The nose wheel of a small aircraft springs on a steel piston that slides in an aluminium leg. This bush guides the piston at the leg's lower end.

Heights are from the leg's end face.
- Leg: 16 mm outside, with a bore reamed to 12 mm.
- Piston: 9.94 mm diameter, 18 mm stroke. It also turns slightly within its guide pin's play.
- An upper guide on the piston is centred 61 mm up when extended and 79 mm when closed.
- The wheel pushes up with as much as 250 N, 40 mm behind the piston's axis.
- At full stroke the fork comes to 3 mm below the leg's end.
- Grass, dust and water reach it; it is greased at assembly.
- It must stay in place without a screw. Two a year.

Acetal slides well on steel with a little grease and doesn't swell much in the wet. At two a year it is turned from bar.

The wheel's offset load makes 250 × 40 = 10,000 N·mm. With the leg closed, the guides are about 74 mm apart, so the bush takes 134 N sideways. Over a bore 15 mm long and 10 mm across that is 0.9 MPa, which is light for acetal.

The body is 12.08 mm in diameter and 12 mm long, so it presses into the reamed bore and stays there by itself. A 0.3 mm chamfer starts it. The bore is turned to 10.1 mm, because pressing the bush in closes it somewhat.

A collar 19 mm across bears on the leg's end and sets the depth. It is 3 mm thick, all the room that the fork leaves at full stroke.

The model, in CadQuery:

```python
"""Leg bush. Its collar bears on the leg's end at z = 0."""

import cadquery as cq

LEG_COLLAR = (19, 3)
LEG_BORE = 12
PISTON_D = 10
BUSH_LONG = 12
BUSH_PRESS = 0.08
BUSH_PLAY = 0.1

collar = cq.Workplane("XY").circle(LEG_COLLAR[0] / 2).extrude(-LEG_COLLAR[1])

bush = (
    cq.Workplane("XY")
    .circle((LEG_BORE + BUSH_PRESS) / 2)
    .extrude(BUSH_LONG)
    .faces(">Z")
    .edges()
    .chamfer(0.3)
    .union(collar)
    .faces(">Z")
    .workplane()
    .hole(PISTON_D + BUSH_PLAY)
)

result = bush
```
